Three of these carry the drives of a 45 kg indoor robot, 3,000 a year. Each holds a gearmotor, 52 mm in diameter and 110 mm long, on a 5 mm steel floor plate, beside the opening in which its wheel runs. Measured from the plate's top and the opening's edge, the motor's axis is level, 48 mm up and square to the edge, and the motor lies over the plate. Its face has a 32 mm pilot, 2 mm high, and four M5 threads on a 45 mm circle, at 45 degrees to the vertical. The shaft's shoulder stands 7 mm from that face, and the wheel's middle 28 mm. When the robot rocks onto two wheels, one wheel pushes up with 220 N; the motor's torque peaks at 9 Nm.

An angle does the job: a leg for the motor's face and a foot on the plate. It is laser-cut from S235, bent once and zinc-plated, which needs no tool of its own.

The leg must stay thinner than the 7 mm to the shaft's shoulder, so that the wheel's hub runs clear. At 4 mm it leaves 3 mm. Its back is flush with the opening's edge, which puts the wheel's middle 24 mm beyond it. The 32.4 mm hole centres the motor on its pilot, and four 5.5 mm holes take its screws.

The foot is 56 mm long and 60 mm wide, with two screws 22 mm from the edge and one at 46 mm. The wheel's 220 N acts 46 mm from the first two. That is 10.1 Nm on 49 mm of steel between and beside their holes, or about 77 MPa. The third screw, further back, steadies the foot.

The model, in FreeCAD:

```python
"""Wheel bracket."""

import math
import FreeCAD as App
import Part
from FreeCAD import Vector

CLEAR = {3: 3.4, 4: 4.5, 5: 5.5, 6: 6.6, 8: 9}  # clearance holes


def polar(r, angle):
    return (r * math.cos(math.radians(angle)), r * math.sin(math.radians(angle)))


def around(r, count, first=0):
    return [polar(r, first + 360 * k / count) for k in range(count)]


def folded(foot, height, t):
    """The section of a bent sheet: its outer face runs down y = 0 and along z = 0, the bend has inner radius t."""
    r = 2 * t
    c = math.sqrt(0.5)
    a, b = Vector(0, 0, height), Vector(0, 0, r)
    d, e = Vector(0, r, 0), Vector(0, foot, 0)
    f, g = Vector(0, foot, t), Vector(0, r, t)
    h, i = Vector(0, t, r), Vector(0, t, height)
    outer = Vector(0, r - r * c, r - r * c)
    inner = Vector(0, r - t * c, r - t * c)
    edges = [
        Part.LineSegment(a, b),
        Part.Arc(b, outer, d),
        Part.LineSegment(d, e),
        Part.LineSegment(e, f),
        Part.LineSegment(f, g),
        Part.Arc(g, inner, h),
        Part.LineSegment(h, i),
        Part.LineSegment(i, a),
    ]
    return Part.Face(Part.Wire([edge.toShape() for edge in edges]))


def holes(d, spots, axis, depth=10):
    """Cylinders for holes, depth to each side of the spots."""
    return [Part.makeCylinder(d / 2, 2 * depth, p - axis * depth, axis) for p in spots]


def angle(foot, height, width, t):
    """Extrudes an angle bracket: its foot runs along +y on z = 0, its leg rises with its back on y = 0."""
    section = folded(foot, height, t)
    section.translate(Vector(-width / 2, 0, 0))
    return section.extrude(Vector(width, 0, 0))


WHEEL_GEAR = dict(d=52, pilot=32, screw=5, holes=around(22.5, 4, 45), t=4, axis=48)
GEAR_FOOT = [(-15, 22), (15, 22), (0, 46)]

gear = WHEEL_GEAR
Y = Vector(0, 1, 0)
Z = Vector(0, 0, 1)

part = angle(56, gear["axis"] + gear["d"] / 2 + 4, gear["d"] + 8, gear["t"])
cutters = holes(gear["pilot"] + 0.4, [Vector(0, 0, gear["axis"])], Y)
cutters += holes(CLEAR[gear["screw"]], [Vector(x, 0, gear["axis"] + z) for x, z in gear["holes"]], Y)
cutters += holes(CLEAR[5], [Vector(x, y, 0) for x, y in GEAR_FOOT], Z)

result = part.cut(cutters)
Part.show(result)
```
